Nine of these sit on the core of a drone motor that must turn 2200 rpm per volt; we need 1.8 million a year. Heights are from the motor's mounting face, radii from its axis.

- The tooth is 1.46 mm wide over its insulation. The core stands from 4.8 to 10.8.
- Along the tooth there is room from radius 4.13 to 6.27 mm. The next teeth are 40° away on each side and carry the same coil.
- Screw tips come up to 2.7 from below and down to 12.9 from above. A turning plate lies at 12.8.
- Each coil links 12.1 µWb from twelve poles. Three coils in series make a phase, and the phases are in delta.
- The two ends meet connecting wires running round the axis at radius 3.75 mm, at heights 4.53 and 3.8.
- The winding reaches about 120 °C.

The speed sets the turns. With 21 turns, 3/π × 3 coils × 21 × 12.1 µWb × 6 pole pairs gives 4.37 mN·m/A, which is 2190 rpm/V.

The slot then sets the wire. Copper of 0.25 mm, 0.27 mm over its enamel, lies eight to a row. Those 2.16 mm fit because the slot's round floor falls away beside the tooth. The 21 turns go out, back and part of the way out again, in three layers. The third layer clears the next coil by almost 0.2 mm at the root of the slot. Class 180 enamel leaves ample margin over 120 °C.

The wire is wound directly on the tooth and arches over the core's ends. The arches stand 1.5 mm out, which leaves nearly 0.6 mm to the longest screws and almost 0.5 mm to the turning plate.

Start and finish drop to different heights and turn opposite ways round the axis, so the connecting wires can pass one above the other.

The part in FreeCAD (millimetres):

```python
"""Coil."""

import math

import FreeCAD as App
import Part
from FreeCAD import Vector

CORE_H = 6
CORE_Z = 4.8
CORE_TOP = CORE_Z + CORE_H
TOOTH_W = 1.2
YOKE_D = 8
COAT = 0.13  # room for the green epoxy on the stack's ends and in its slots; the wire lies on it
WIRE_D, WIRE_PITCH = 0.25, 0.27  # bare, and over the enamel
TURNS, ROW = 21, 8
TAIL_R, TAIL_L = 0.3, 0.6
CROSSOVER_R, START_Z, FINISH_Z = 3.75, CORE_Z - 0.27, CORE_Z - 1  # under the yoke
FIRST_X = YOKE_D / 2 + COAT + WIRE_D / 2
FIRST_Y = TOOTH_W / 2 + COAT + WIRE_D / 2


def coil_legs():
    """(x, y) of the wire in the two slots of a tooth along +x, in winding order: out, back in, and out again."""
    out = [k // 2 for k in range(2 * ROW)]
    legs = [(place, layer) for layer, row in enumerate((out, out[-2::-1], out[1:])) for place in row][: 2 * TURNS]
    return [(FIRST_X + place * WIRE_PITCH, (-1) ** n * (FIRST_Y + layer * WIRE_PITCH)) for n, (place, layer) in enumerate(legs)]


def coil_tail(leg, z, face_z):
    """From a leg down to z, in to the hub, and a short way round it."""
    x, y = leg
    corner = Vector((CROSSOVER_R**2 - y**2) ** 0.5, y, z)
    way = Vector(-corner.y, corner.x, 0).normalize() * (1 if y > 0 else -1)
    return [Vector(x, y, face_z), Vector(x, y, z), corner, corner + way * TAIL_L]


def rounded_polyline(points, radius):
    """Edges through the points, with an arc at each inner corner."""
    edges = []
    here = points[0]
    for before, corner, after in zip(points, points[1:], points[2:]):
        come = (corner - before).normalize()
        go = (after - corner).normalize()
        half = come.getAngle(go) / 2
        setback = radius * math.tan(half)
        first, last = corner - come * setback, corner + go * setback
        middle = corner + (go - come).normalize() * (radius / math.cos(half) - radius)
        edges.append(Part.LineSegment(here, first).toShape())
        edges.append(Part.Arc(first, middle, last).toShape())
        here = last
    edges.append(Part.LineSegment(here, points[-1]).toShape())
    return edges


def coil_path():
    legs = coil_legs()
    start = coil_tail(legs[0], START_Z, CORE_TOP)
    edges = rounded_polyline(start[::-1], TAIL_R)
    here = start[0]
    for n, (a, b) in enumerate(zip(legs, legs[1:])):
        # Over the top and under the bottom in turn; the turn that opens a layer rides half a wire higher
        way, face = (-1, CORE_Z) if n % 2 else (1, CORE_TOP)
        z = face + way * abs(a[1] + b[1]) / 2
        left, right = Vector(*a, z), Vector(*b, z)
        if n:  # the first leg comes with the starting tail
            edges.append(Part.LineSegment(here, left).toShape())
        top = (left + right) * 0.5 + Vector(0, 0, way * (right - left).Length / 2)
        edges.append(Part.Arc(left, top, right).toShape())
        here = right
    edges += rounded_polyline(coil_tail(legs[-1], FINISH_Z, here.z), TAIL_R)
    return Part.Wire(edges)


path = coil_path()
first = path.Edges[0]
profile = Part.Wire(
    Part.makeCircle(WIRE_D / 2, first.valueAt(first.FirstParameter), first.tangentAt(first.FirstParameter))
)
coil = path.makePipeShell([profile], True, False)

result = coil
Part.show(result)
```
